Three quarters of the way out along a drone's outer wing panel the spar and the foam core stop, and the wing goes on as a hollow shell. A rib has to close the core there and hold skins and spar end together.

Positions are forward of the root's trailing edge and above the chord line.
- Spar: 25.4 mm square tube, centred 265 mm forward and 7 mm up, ending 526 mm from the panel's root.
- Foam ends at 519 mm.
- At 526 mm the wing runs from 65 to 349 mm forward and is 40 mm deep over skins of 1.65 mm.
- All joints are bonded.
- Light air loads; landing shocks of up to 24 g.
- Two per aircraft, 400 a year.

Between the end of the foam and the end of the spar there are 7 mm. A 6 mm plywood rib fits there, flush with the spar's end and 1 mm clear of the foam. Laser cutting gives the wing profile and the spar's window in one operation; varnish seals the wood.

The profile is taken at the outer face, where the wing is smaller, so the rib never pushes the skins apart. It stands about 0.15 mm off them for glue. The spar's window is 25.6 mm square, leaving at least 3 mm of wood above it and nearly 7 mm below.

The rear edge stops 110 mm forward of the datum, where the section is getting thin. A 56 × 14 mm opening behind the spar saves weight in the least loaded part. The rib is flat and square-edged, so the same piece serves both wings.

CAD program (build123d, mm):

```python
"""Panel rib."""

import math
from bisect import bisect
from collections import namedtuple
from build123d import *

Bar = namedtuple("Bar", "w h wall length start end", defaults=(0, 0))  # along x; wall 0: solid; start, end: mitres
Surface = namedtuple("Surface", "rows skin camber")  # rows: span, chord, trailing edge, thickness over chord
RIGHT = (1, 0, 0)
SEAM, BOND, SLOT = 0.08, 0.15, 0.2  # half a skin's bond line; bond line of what lies inside; play of a tab in its slot
PLY = 6
CHORD = 375
PANEL_SPAN = 705
PANEL = Surface(((0, CHORD, 0, 0.15), (100, CHORD, 0, 0.15), (PANEL_SPAN, 246, 92, 0.135)), 1.65, 0.02)
SPAR_Y = 265
SPAR_Z = 7
PANEL_SPAR = Bar(25.4, 25.4, 3.175, 526)
RIB_WAY_Y = 205


def cos(degrees):
    return math.cos(math.radians(degrees))


def steps(first, last, count):
    return [first + (last - first) * k / count for k in range(count + 1)]


def block(x0, x1, y0, y1, z0, z1, mode=Mode.ADD):
    add(Solid.make_box(x1 - x0, y1 - y0, z1 - z0, Plane((x0, y0, z0))), mode=mode)


def outline(points, radius=0, plane=Plane.XY):
    """A polygon with rounded corners."""
    if sum(a[0] * b[1] - a[1] * b[0] for a, b in zip(points, [*points[1:], points[0]])) < 0:
        points = points[::-1]
    face = Face(Wire.make_polygon([(*p, 0) for p in points]))
    return plane * (face.fillet_2d(radius, face.vertices()) if radius else face)


def window(u0, u1, v0, v1, radius=0, plane=Plane.XY):
    return outline([(u0, v0), (u1, v0), (u1, v1), (u0, v1)], radius, plane)


def curve(points):
    return Edge.make_spline(points, parameters=list(range(len(points))))


def row_at(surface, span):
    k = min(max(bisect([r[0] for r in surface.rows], span) - 1, 0), len(surface.rows) - 2)
    a, b = surface.rows[k:k + 2]
    t = (span - a[0]) / (b[0] - a[0])
    chord = a[1] + t * (b[1] - a[1])
    return span, chord, a[2] + t * (b[2] - a[2]), (a[1] * a[3] + t * (b[1] * b[3] - a[1] * a[3])) / chord


def foil_point(surface, row, side, turn, inset=0):
    """y and z of a NACA four-digit section, turn degrees (0 to 90) back from its nose, with the skin laid round it."""
    _, chord, back, thick = row
    length, depth = chord - 2 * surface.skin, chord * thick - 2 * surface.skin

    def core(turn):
        u = 1 - cos(turn)
        half = 5 * depth * (0.2969 * u ** 0.5 - 0.126 * u - 0.3516 * u ** 2 + 0.2843 * u ** 3 - 0.1036 * u ** 4)
        camber = (0.8 * u - u * u) / 0.16 if u < 0.4 else (0.2 + 0.8 * u - u * u) / 0.36
        return back + surface.skin + length * (1 - u), surface.camber * length * camber + side * math.copysign(1, turn) * half

    (y, z), (y0, z0), (y1, z1) = core(turn), core(turn - 0.01), core(turn + 0.01)
    out = (surface.skin - inset) / math.hypot(y1 - y0, z1 - z0) * side
    return y + (z1 - z0) * out, z - (y1 - y0) * out


def foil_side(surface, row, side, inset=0, rear=1, lift=0):
    last = math.degrees(math.acos(1 - rear))
    return [(row[0], y, z + side * lift) for y, z in (foil_point(surface, row, side, turn, inset) for turn in steps(0, last, 20))]


def foil_section(surface, row, inset=0, rear=1):
    """The closed section; rear is the share of the chord at which it is cut off."""
    upper, lower = foil_side(surface, row, 1, inset, rear), foil_side(surface, row, -1, inset, rear)
    end = Edge.make_line(lower[-1], upper[-1]) if inset else Edge.make_three_point_arc(lower[-1], (row[0], row[2], 0), upper[-1])
    return Wire([curve(upper[::-1] + lower[1:]), end])


def foil_face(surface, span, rear=0.88):
    """What fits inside the skins at that station."""
    return Face(foil_section(surface, row_at(surface, span), surface.skin + BOND - SEAM, rear))


def rib_blank(surface, thickness, rear, front=None, span=0):
    """A rib from x = 0, between two places on the chord."""
    extrude(foil_face(surface, span, 0.96 if front else 0.88).translate((-span, 0, 0)), thickness, dir=RIGHT)
    block(-1, thickness + 1, rear, front or 500, -50, 50, Mode.INTERSECT)


def spar_window(spar, play, length=PLY, first=0):
    block(first, first + length, SPAR_Y - spar.w / 2 - play, SPAR_Y + spar.w / 2 + play, SPAR_Z - spar.h / 2 - play, SPAR_Z + spar.h / 2 + play, Mode.SUBTRACT)


def rib_way(y, z, size, length=PLY, first=0):
    extrude(window(y - size[0] / 2, y + size[0] / 2, z - size[1] / 2, z + size[1] / 2, size[1] / 2 - 1, Plane.YZ.offset(first)), length, mode=Mode.SUBTRACT)


with BuildPart() as rib:
    rib_blank(PANEL, PLY, 110, span=PANEL_SPAR.length)
    spar_window(PANEL_SPAR, SLOT / 2)
    rib_way(RIB_WAY_Y, SPAR_Z - 2, (56, 14))

result = rib.part
```
